- Cover for the top of a toy tanker's tank. It carries a swivelling water cannon, latches shut, and stands open at 100°.
- Datum: the hinge axis; s runs rearward from it, z up, x from the centre line, with the lid shut.
- Side rails: inner faces at x = ±14. They have 3.6 mm notches for a hinge, open at the top; beyond x = ±15.2 the hole is roofed over.
- Rear: end wall at s = 48.4, sill at z = −2. Floor: z = −4.
- Latch edge: s = 39.3, z = −5.4, in an opening 7.6 mm wide.
- Spring leaf of the tank, 14 mm wide: its nose, 0.7 mm in radius, works 3.95 mm ahead of the axis and 18° below it.
- Cannon: pivot at s = 28.5; hub bore 10.5 mm, from z = 6 to 15.7; two spring pawls inside. A hand screw (7 mm thread, 12 mm shank, 12 mm flange) keeps it on.
- Loads: 110 N down on the cannon. A child must open it with 10 N, and may push it past 100°.

Rail notches that are open at the top but roofed at their ends suit snap-in pins. The lid's pins are 3.4 mm and reach 0.6 mm under the roofs; ramps on their tips help them in.

Two cams at the hinge have a notch for the leaf's nose at 100°. Nothing behind them acts as a heel, so a harder push rides out of the notch and doesn't lever the pins.

The latch is a tongue 6.6 mm wide that tapers from 1.7 mm and bites 0.6 mm under the edge. It hangs from a bracket on the cannon's turret. A window in the panel lets the mould form its barb without a slide. I expect release at about 7 N on the barb, to be tested.

The cannon's stub has twelve flutes for the pawls and ends at z = 16. The screw seats on it and leaves the hub 0.3 mm free. Four ribs on the outer face carry the lean to the rear sill, at an estimated 30 MPa. ABS yields at 45.

CAD program (build123d, mm):

```python
"""Lid. Bordered panel with snap-in hinge pins and detent cams, the cannon's fluted stub, and a catch tongue whose barb is moulded through a window."""

import math
from build123d import *

WALL, RIB = 1.4, 1
DRAFT, CORE_DRAFT = 1, 0.6  # on walls; on pins, bores and ribs
LAP = 1  # how far a feature reaches into the one that it grows from
FAR = 70  # reach of a cut that goes right through
PLAY, SLIT = 0.3, 1.2  # of loose fits; beside springs
THREAD_D = 7
ROOT_D = 5
THREAD_PITCH = 2.5
FLANK = 25
THREAD_GAP = 0.9
THREAD_START = -1.8
THREAD_CLEAR = THREAD_D + PLAY
WHOLE_NUT_ARC = 330
PIP_ARC = 30
WHOLE_NUT_TURN = 2
GRIP = 0.05  # two ribs in each nut face the screw's flats, and its crests must push each back so far: a loose screw clicks and stays
WHOLE_NUT_WAIST = THREAD_PITCH * (WHOLE_NUT_TURN - 0.5) - THREAD_START
STUB_D = 10
RAIL_IN = 14
TROUGH_FLOOR = 80
NOTCH_REAR = -12.3
HINGE_Y, HINGE_Z, LID_OPEN = 27, 84, 100
LID_HALF, LID_L, LID_T, LID_BORDER = RAIL_IN - 0.2, 48, 4, 1.5
LID_CEILING, CHANNEL_CEILING, CHANNEL_HALF, CHANNEL_WIDE = -0.3, 0.4, 6, 10
POCKET_HALF, POCKET_S, POCKET_DEPTH = 2.5, 20, 0.3
EYE_D, EYE_LIP = 3.6, RAIL_IN + 1.2  # a pin lies in a notch of the rail, and its tip snaps under the lip beyond it
PIN_D, PIN_END, PIN_RAMP = EYE_D - 0.2, EYE_LIP + 0.6, 25
TURRET_S, TURRET_BORE = 28.5, 12
TURRET_TOP, CANNON_SEAT, STUB_LEAD_IN, FLUTES, FLUTE_DEPTH, FLUTE_FLANK = 6, 16, 0.45, 12, 0.3, 35
CATCH_FACE, CATCH_T, CATCH_TAPER, CATCH_HALF, CATCH_TIP = 37.1, 1.7, 0.7, 3.3, -8.4  # its face slants back from root to tip
CATCH_WINDOW_HALF, CATCH_WINDOW_L = 4.4, 1.8
CATCH_ROOT = 4.3
BITE, BARB_RAMP = 0.6, 32  # the ramp that lets go
STRIKE_S, STRIKE_Z = HINGE_Y - NOTCH_REAR, TROUGH_FLOOR - WALL - HINGE_Z  # the edge that the barb catches under
BARB_S, BARB_Z = STRIKE_S + BITE - 0.1, STRIKE_Z - (BITE - 0.05) / math.tan(math.radians(BARB_RAMP))
LID_RIBS, LID_RIB_TOP, LID_RIB_END = ((5.6, 7), (11, 0)), 4.2, 45.5  # on the lid's outer face: place and first station
NOSE_R, NOSE_REACH, NOSE_ANGLE = 0.7, 3.95, 18  # the leaf's nose in its notch: its reach from the hinge, and its angle below it
LID_CAM_X, LID_CAM_W, LID_CAM_R, LID_CAM_RISE, NOTCH_FLANK = 3, 2, 2.7, 1.1, 32
CANNON_SCREW = Location((0, -TURRET_S, CANNON_SEAT))  # on the lid


def tan(degrees):
    return math.tan(math.radians(degrees))


def both(shape):
    """A feature of the right side and its twin on the left."""
    return [shape, shape.mirror(Plane.YZ)]


def outline(corners, plane=Plane.XY, inset=0):
    """A sketch through corners (u, v) or (u, v, radius)."""
    with BuildSketch(plane) as sketch:
        Polygon(*[corner[:2] for corner in corners], align=None)
        for u, v, *radius in corners:
            if radius:
                fillet(sketch.vertices().sort_by_distance((u, v, 0))[0], radius[0])
        if inset:
            offset(amount=-inset, kind=Kind.INTERSECTION)
    return sketch.sketch


def across(corners, x0, x1, inset=0):
    """A side profile (y, z), extruded from x0 to x1."""
    with BuildPart() as prism:
        extrude(outline(corners, Plane.YZ.offset(x0), inset), x1 - x0, dir=(1, 0, 0))
    return prism.part


def along(corners, y0, y1):
    """A cross section (x, z), extruded from y0 to y1."""
    with BuildPart() as prism:
        extrude(outline(corners, Plane.XZ.offset(-y0)), y1 - y0, dir=(0, 1, 0))
    return prism.part


def turned(corners):
    """A profile (radius, z), revolved about z."""
    with BuildPart() as solid:
        revolve(outline(corners, Plane.XZ), Axis.Z)
    return solid.part


def flanked(corners, x0, x1, z, lean=DRAFT, edge=0, inset=0):
    """A side profile between flanks that pass x0 and x1 at height z and lean together upward, with their edges rounded."""
    reach = LAP + max(-inset, 0)
    low, high = min(c[1] for c in corners) - reach, max(c[1] for c in corners) + reach
    x0, x1, below, above = x0 + inset, x1 - inset, (z - low) * tan(lean), (high - z) * tan(lean)
    with BuildPart() as solid:
        add(across(corners, x0 - 5, x1 + 5, inset))
        add(along([(x0 - below, low), (x1 + below, low), (x1 - above, high), (x0 + above, high)], -3 * FAR, 3 * FAR), mode=Mode.INTERSECT)
        if edge > inset:
            flanks = solid.faces().sort_by(Axis.X)
            base = solid.faces().sort_by(Axis.Z)[0 if lean > 0 else -1].edges()
            fillet([e for e in flanks[0].edges() + flanks[-1].edges() if e not in base], edge - inset)
    return solid.part


def block(x0, x1, y0, y1, z0, z1, corner=0, edge=0, draft=DRAFT, inset=0):
    """A block that stands on its outline at z0 and tapers toward z1; corner is one radius or (rear, front), edge rounds the end at z1."""
    upward = z1 > z0
    rear, front = [[r - inset] if r > inset + 0.3 else [] for r in (corner if isinstance(corner, tuple) else (corner, corner))]
    x0, x1, y0, y1 = x0 + inset, x1 - inset, y0 + inset, y1 - inset
    with BuildPart() as solid:
        plan = outline([(x0, y0, *rear), (x1, y0, *rear), (x1, y1, *front), (x0, y1, *front)], Plane.XY.offset(z0))
        extrude(plan if upward else -plan.face(), abs(z1 - z0) - inset, taper=draft)
        if edge > inset:
            fillet(solid.faces().sort_by(Axis.Z)[-1 if upward else 0].edges(), edge - inset)
    return solid.part


def facing(at, way):
    """The place of a round piece whose z axis points that way."""
    return Plane(at, z_dir=way).location


def rod(start, end, d, draft=0, lead_in=0):
    """A round pin or hole, d across at its start."""
    way = Vector(end) - Vector(start)
    tip = d / 2 - way.length * tan(draft)
    nose = [(tip, way.length - lead_in), (tip - lead_in, way.length)] if lead_in else [(tip, way.length)]
    return turned([(0, 0), (d / 2, 0), *nose, (0, way.length)]).moved(facing(start, way))


def helical(section, turn, start, arc):
    """A section (radius, height) swept along a play screw's groove, from the angle start in that turn, counted from the head."""
    with BuildPart() as solid:
        with BuildLine() as path:
            Helix(THREAD_PITCH, THREAD_PITCH * arc / 360, THREAD_D / 2)
        sweep(outline(section, Plane.XZ), path.line, is_frenet=True)
    return solid.part.moved(Location((0, 0, THREAD_START - THREAD_PITCH * (turn - start / 360)), (0, 0, start)))


def groove_section(root, outer, slack=0):
    """The screw's groove, round at its root; with slack on the flank that carries no load, the ridge of a nut."""
    half = lambda r: THREAD_GAP / 2 + (r - ROOT_D / 2) * tan(FLANK)
    return [(outer, -half(outer)), (outer, half(outer) - slack), (root, half(root) - slack, 0.3), (root, -half(root), 0.3)]


def nut_ridge(turn, middle, arc):
    """A ridge of thread about that angle of a bore; in the screw's second turn a short pip takes up the thread's play."""
    root, outer = (ROOT_D + PLAY) / 2, THREAD_CLEAR / 2 + 0.3
    flank = [corner[:2] for corner in groove_section(root + 0.15, outer - 0.1)[1:3]]
    with BuildPart() as ridge:
        add(helical(groove_section(root, outer, PLAY), turn, middle - arc / 2, arc))
        if turn == WHOLE_NUT_TURN:
            add(helical(flank + [(r, 0) for r, _ in reversed(flank)], turn, middle - PIP_ARC / 2, PIP_ARC))
    return ridge.part


def grip_ribs(mouth, end):
    """Two ribs along a bore; twice a turn the screw's crests spring its wall apart on them."""
    crest, wall = THREAD_D / 2 - GRIP, THREAD_CLEAR / 2 + 0.2
    return both(along([(wall, -mouth - 0.3), (crest, -mouth - LAP), (crest, -end), (wall, -end)], -RIB / 2, RIB / 2))


def screw_bore(mouth, end):
    """The plain bore of a play screw between two depths under its seat, with a lead-in."""
    r, lead_in = THREAD_CLEAR / 2, 0.3
    return turned([(0, -mouth), (r + lead_in, -mouth), (r + (end - mouth) * tan(CORE_DRAFT), -mouth - lead_in), (r, -end), (0, -end)])


def whole_nut_bore(mouth, end):
    """A bore that opens both ways from its one turn of thread."""
    with BuildPart() as bore:
        add(screw_bore(mouth, WHOLE_NUT_WAIST))
        add(rod((0, 0, -WHOLE_NUT_WAIST), (0, 0, -end), THREAD_CLEAR, -CORE_DRAFT))
        add(nut_ridge(WHOLE_NUT_TURN, 180, WHOLE_NUT_ARC), mode=Mode.SUBTRACT)
        add(grip_ribs(mouth, WHOLE_NUT_WAIST + THREAD_PITCH / 2 + 0.15), mode=Mode.SUBTRACT)
    return bore.part


def arch(y, z, r, foot, flat=0.3):
    """A side profile with a round head about (y, z) and flanks that spread down to foot."""
    spread, narrow = (z - foot) * tan(DRAFT), r * tan(DRAFT)
    return [(y - r - spread, foot), (y + r + spread, foot), (y + r - narrow, z + r, r - flat), (y - r + narrow, z + r, r - flat)]


def lid_room():
    """The recess inside the lid's border, the channel and pocket in it, and the hollow of the turret."""
    x, end = LID_HALF - LID_BORDER, LID_BORDER - LID_L
    with BuildPart() as room:
        add(block(-x, x, end, 0, -LID_T / 2, LID_CEILING, 0.6, draft=3))
        add(block(-CHANNEL_HALF, CHANNEL_HALF, -TURRET_S - LAP, -0.6, LID_CEILING, CHANNEL_CEILING, draft=10))
        add(block(-CHANNEL_WIDE, CHANNEL_WIDE, end + 1, -TURRET_S, LID_CEILING, CHANNEL_CEILING, draft=10))
        add(block(-POCKET_HALF, POCKET_HALF, -TURRET_S, -POCKET_S, CHANNEL_CEILING, CHANNEL_CEILING + POCKET_DEPTH, draft=10))
        add(rod((0, -TURRET_S, -LAP), (0, -TURRET_S, TURRET_TOP - WALL), TURRET_BORE, 3))
    return room.part


def catch_window():
    return block(-CATCH_WINDOW_HALF, CATCH_WINDOW_HALF, -CATCH_FACE - CATCH_T - CATCH_WINDOW_L, SLIT - CATCH_FACE, LID_T / 2, LID_CEILING, 0.6, draft=0)


def catch_tongue():
    """Its lead-in runs out to a round tip that swings well inside the notch's edge."""
    face, half, top, wall = -CATCH_FACE, LID_T / 2, TURRET_TOP - 0.1, -TURRET_S - TURRET_BORE / 2 - 0.3
    neck, tip = face - CATCH_T - 0.1, face - CATCH_TAPER
    side = [(face + SLIT - 0.05, CATCH_ROOT, 0.4), (face + SLIT, half), (wall, half), (wall, top), (face - CATCH_T + 0.03, top, 1),
            (neck, BARB_Z + (BARB_S + neck) / tan(BARB_RAMP)), (-BARB_S, BARB_Z), (tip - 0.55, CATCH_TIP, 0.4), (tip, CATCH_TIP, 0.25), (face, CATCH_ROOT, 0.5)]
    return flanked(side, -CATCH_HALF, CATCH_HALF, BARB_Z, -CORE_DRAFT)


def lid_cam():
    """An eccentric on the lid's knuckle, with a notch in which the detent's nose sits when the lid stands open."""
    at = math.radians(LID_OPEN - NOSE_ANGLE)
    y, z = NOSE_REACH * math.cos(at), NOSE_REACH * math.sin(at) - NOSE_R / math.cos(math.radians(NOTCH_FLANK))
    with BuildPart() as cam:
        add(flanked(arch(0, LID_CAM_RISE, LID_CAM_R, 0, 0.05), LID_CAM_X - LID_CAM_W / 2, LID_CAM_X + LID_CAM_W / 2, LID_T / 2))
        add(across([(y, z), (y + LID_T, z + LID_T * tan(NOTCH_FLANK)), (y - LID_T, z + LID_T * tan(NOTCH_FLANK))], 0, LID_HALF), mode=Mode.SUBTRACT)
    return cam.part


def stub_r(z):
    """The radius of the lid's stub at a height over its hinge."""
    return STUB_D / 2 + (CANNON_SEAT - z) * tan(CORE_DRAFT)


half, wide = LID_T / 2, LAP / tan(FLUTE_FLANK)
turret = lambda z: (0, -TURRET_S, z)
with BuildPart() as pin:  # its ramp faces down when the lid stands open
    add(rod((LID_HALF, 0, 0), (PIN_END, 0, 0), PIN_D))
    split(bisect_by=Plane((EYE_LIP - 0.1, PIN_D / 2, 0), z_dir=(1, tan(PIN_RAMP), 0)), keep=Keep.BOTTOM)
with BuildPart() as flute:
    for z in (TURRET_TOP, CANNON_SEAT):
        floor = stub_r(z) - FLUTE_DEPTH
        with BuildSketch(Plane.XY.offset(z)):
            Polygon((floor, 0), (floor + LAP, -wide), (floor + LAP, wide), align=None)
    loft()
stub = turned([(0, TURRET_TOP), (stub_r(TURRET_TOP), TURRET_TOP), (stub_r(CANNON_SEAT - 0.8), CANNON_SEAT - 0.8), (STUB_D / 2 - STUB_LEAD_IN, CANNON_SEAT), (0, CANNON_SEAT)])
with BuildPart() as lid:
    add(across([(-LID_L, -half), (half, -half), (half, half, half), (-LID_L, half, 0.6)], -LID_HALF, LID_HALF))
    add(both(lid_cam()))
    for x, start in LID_RIBS:
        add(both(flanked([(-LID_RIB_END, half), (-start, half), (-start - 7, LID_RIB_TOP, 5), (6 - LID_RIB_END, LID_RIB_TOP, 5)], x - WALL / 2, x + WALL / 2, half)))
    add(both(pin.part))
    add(rod(turret(half), turret(TURRET_TOP), TURRET_BORE + 2 * WALL, 3, 0.4))
    add(stub.moved(Location(turret(0))))  # the screw seats on it and leaves the cannon free
    with Locations(turret(0)), PolarLocations(0, FLUTES):
        add(flute.part, mode=Mode.SUBTRACT)
    add([lid_room(), catch_window()], mode=Mode.SUBTRACT)
    add(catch_tongue())
    add(whole_nut_bore(0, CANNON_SEAT - TURRET_TOP + WALL).moved(CANNON_SCREW), mode=Mode.SUBTRACT)

result = lid.part
```
